- Holds a scale's zero knob above the roof. The weighing springs hang from the knob's thread.
- Datum: knob axis and the roof's top face.
- Roof: opening 74 mm wide, from 8 mm ahead to 19 mm behind the axis, running on as a notch 13 mm wide to 31.6 mm behind. M3 threads at 23 mm left and right, 13 mm ahead, and at 12 mm left and right, 24 mm behind.
- Knob: 4.9 mm journal; bears from above through a 10 mm washer.
- Spring hanger: threaded on the knob below, must not turn with it. Its tongue, 4 × 1.2 mm, reaches 31.3 mm behind the axis, 6.3 mm below the datum, and moves 3 mm up and down.
- Moving frame legs: inner faces 61.2 mm apart.
- Load: 4.5 N down, plus the user's fingers. 0.07 mm of sag reads as 1 g.
- 20,000 a year, in view.

Sag here shows on the dial, so the plate must be stiff where the knob bears. It spans the opening on four screws, and a raised seat, 34 × 16 mm on top and 3.5 mm high with sloping sides, stiffens 0.91 mm steel without more weight.

The plate is 54 × 45 mm, which covers all four threads and leaves 3.6 mm to each moving leg.

To hold the hanger, one leg 11 mm wide bends down through the roof's notch. A slot in it takes the tongue: 4.3 mm wide, so the hanger can't turn, and 8.4 mm high, so it never limits the 3 mm of travel each way. The leg saves a separate guide.

Blanking, embossing and bending are done in a progressive die, and the bracket is painted to match the case. The knob turns in a plain 5 mm hole, which is plugged for painting: a coat of 0.05 mm on its wall would take up all of the journal's 0.1 mm of play.

The part in OpenSCAD (millimetres):

```openscad
// Zero bracket.
//
// The origin is the middle of the plate, on the roof's top face; the knob axis lies 5.5 mm ahead of it, towards -Y.

$fn = 96;
eps = 0.01;

M3_CLEAR = 3.4;
KNOB_CLIP = [3.2, 7, 0.6];
CLIP_PLAY = 0.05;
END_PLAY = 0.15;
SIDE_PLAY = 0.3;
M4_WELD = [4, 9, 3.5, 6, 0.65];
M5_WASHER = [5.3, 10, 1];
TOP_Z = 140;
OPENING_Y = 6;
MODULE = 0.3;
TEETH = 22;
PITCH_R = MODULE * TEETH / 2;
HINGE_Y = 44;
GUIDE_L = 51;
LINK_ARM = 44;
RACK_ARM = 65;
STROKE = 2 * PI * PITCH_R * LINK_ARM / RACK_ARM;  // the pan's travel for 200 g
PIN_FORWARD = 7;
ZERO_T = 0.91;
ZERO_PLATE = [54, 45];
ZERO_HOLES = [for (p = [[23, -18.5], [12, 18.5]], side = [-1, 1]) [side * p[0], p[1]]];
SEAT = [34, 16];
SEAT_R = 4;
SEAT_H = 3.5;
KNOB_HOLE = 5;
KNOB_SHOULDER = 6;
ZERO_TRAVEL = 3;
HANGER_T = 1.21;
LEG_W = 11;
LEG_DROP = 6.2;
TONGUE_W = 4;
GUIDE_TILT = asin(STROKE / 2 / GUIDE_L);
PIN_Y = HINGE_Y - GUIDE_L * cos(GUIDE_TILT);
FRAME_Y = PIN_Y + PIN_FORWARD;
LEG_Y = ZERO_PLATE[1] / 2 + 2 * ZERO_T;
SEAT_Y = FRAME_Y - OPENING_Y;
KNOB_Z = TOP_Z + ZERO_T + SEAT_H + M5_WASHER[2];
KNOB_GRIP = M5_WASHER[2] + ZERO_T + END_PLAY;
KNOB_SHANK = KNOB_GRIP + KNOB_CLIP[2] + CLIP_PLAY + KNOB_SHOULDER;  // from the knob's underside down to the shoulder that stops the hanger at the top of its travel
HANGER_Z = KNOB_Z - KNOB_SHANK - ZERO_TRAVEL - M4_WELD[4] + HANGER_T / 2;

t = ZERO_T;
flange_y = ZERO_PLATE[1] / 2 - 1;
bend_y = LEG_Y - 1.5 * t;
leg_z = HANGER_Z - LEG_DROP - TOP_Z;

// quarter bend about (bend_y, -t), from the flange down to the leg
function bend(r) = [
    for (i = [0 : $fn / 4])
        let (a = 90 - i * 360 / $fn)
        [bend_y + r * cos(a), -t + r * sin(a)]
];

function reversed(v) = [for (i = [len(v) - 1 : -1 : 0]) v[i]];

// leg, folded down with inside radius t
module leg() {
    corner_r = 1;
    intersection() {
        // folded sheet, seen from the side
        rotate([90, 0, 90])
            linear_extrude(LEG_W + 2, center = true)
                polygon(concat(
                    [[flange_y, t]],
                    bend(2 * t),
                    [[LEG_Y + t / 2, leg_z - 1], [LEG_Y - t / 2, leg_z - 1]],
                    reversed(bend(t)),
                    [[flange_y, 0]]
                ));
        // outline with rounded lower corners, seen from the front
        translate([0, LEG_Y + t, 0])
            rotate([90, 0, 0])
                linear_extrude(LEG_Y)
                    hull() {
                        for (side = [-1, 1])
                            translate([side * (LEG_W / 2 - corner_r), leg_z + corner_r])
                                circle(corner_r);
                        translate([-LEG_W / 2, 0])
                            square([LEG_W, 2 * t]);
                    }
    }
}

// this slot keeps the hanger from turning
module slot() {
    translate([0, LEG_Y, HANGER_Z - TOP_Z])
        cube([
            TONGUE_W + SIDE_PLAY,
            2 * t,
            HANGER_T + 2 * (ZERO_TRAVEL + 2 * SIDE_PLAY)
        ], center = true);
}

module plate() {
    corner_r = 3;
    linear_extrude(t)
        difference() {
            offset(r = corner_r)
                square([ZERO_PLATE[0] - 2 * corner_r, ZERO_PLATE[1] - 2 * corner_r], center = true);
            for (p = ZERO_HOLES)
                translate(p)
                    circle(d = M3_CLEAR);
        }
}

// raised seat, its 45 degree flanks run on by eps below z = 0
module seat() {
    translate([0, SEAT_Y, -eps])
        hull()
            for (x = [-1, 1], y = [-1, 1])
                translate([x * (SEAT[0] / 2 - SEAT_R), y * (SEAT[1] / 2 - SEAT_R), 0])
                    cylinder(h = SEAT_H + eps, r1 = SEAT_R + SEAT_H + eps, r2 = SEAT_R);
}

difference() {
    union() {
        difference() {
            leg();
            slot();
        }
        plate();
        translate([0, 0, t])
            seat();
    }
    seat();
    translate([0, SEAT_Y, 0])
        cylinder(h = t + SEAT_H + 1, d = KNOB_HOLE);
}
```
